The outlet of our rubber extruder needs a connecting piece between barrel and nozzle. Zero is the front face of the barrel's steel liner, forward positive.

The liner has a 15 bore and a flat face out to 26. A cap around it has an M20 × 1.5 internal thread from 0.2 to 13, where its front face is. The feed screw's 9.5 nose reaches up to 3 mm past zero, turning. In front comes the nozzle: a 10 mm bore and a flat collar, 19 across and 4 thick. An M22 × 1.5 union nut pulls it rearward against your part; the nut reaches 11 back from that joint.

Rubber at 100 bar and up to 120 °C must leak at neither joint, and must find no corner to sit and cure in. The operator loosens the nut often, and your part must be held with a spanner meanwhile. 1,200 a year.

Both joints seal metal to metal, so the threads must press on the faces and on nothing else. The M20 stud is 13.5 long, and its end meets the liner while the shoulder is still 0.5 off the cap. The contact ring is 15 to 18 in diameter. At 100 bar the rubber pushes on it with 2.5 kN, which the tightened thread has to exceed.

Inside, the bore tapers from 15 to 10 over 10 mm. It meets liner and nozzle without a step and clears the screw's nose.

The piece is 11SMnPb30, sawn from 24 mm hexagon bar, turned and nickel plated; the bar gives the spanner flats for nothing. The M22 end is 12 long, so the nut stops 1 short of the hexagon and always pulls on the nozzle's collar. Reliefs 2.5 wide let both threads finish cleanly.

The model, in CadQuery:

```python
"""Nipple. Its origin is the shoulder next to the front cap."""

import cadquery as cq
from math import sqrt

BORE_D = 15
THREAD_RELIEF = 2.5
NIPPLE_AF, NIPPLE_COLLAR_L, NIPPLE_HEX_L = 24, 3.5, 7
STUD_D, STUD_L, UNION_D, UNION_L, FUNNEL_L = 20, 13.5, 22, 12, 10  # M20 x 1.5 and M22 x 1.5
NIPPLE_L = NIPPLE_COLLAR_L + NIPPLE_HEX_L + UNION_L
TUBE_BORE = 10

flat, corner, stud, union, hex_end = NIPPLE_AF / 2, NIPPLE_AF / sqrt(3), STUD_D / 2, UNION_D / 2, NIPPLE_COLLAR_L + NIPPLE_HEX_L
profile = [
    (-STUD_L, BORE_D / 2), (FUNNEL_L - STUD_L, TUBE_BORE / 2), (NIPPLE_L, TUBE_BORE / 2), (NIPPLE_L, union - 1), (NIPPLE_L - 1, union),
    (hex_end + THREAD_RELIEF, union), (hex_end + THREAD_RELIEF, union - 1.1), (hex_end, union - 1.1), (hex_end, flat), (hex_end - 1.2, corner + 0.1),
    (NIPPLE_COLLAR_L + 1.2, corner + 0.1), (NIPPLE_COLLAR_L, flat - 0.2), (0, flat - 0.2), (0, stud - 1.1), (-THREAD_RELIEF, stud - 1.1), (-THREAD_RELIEF, stud),
    (1 - STUD_L, stud), (-STUD_L, stud - 1),
]
hexagon = cq.Workplane("YZ").polygon(6, 2 * corner).extrude(NIPPLE_L, both=True)
nipple = (
    cq.Workplane("XY")
    .polyline(profile)
    .close()
    .revolve(360, (0, 0, 0), (1, 0, 0))
    .intersect(hexagon)
)

result = nipple
```
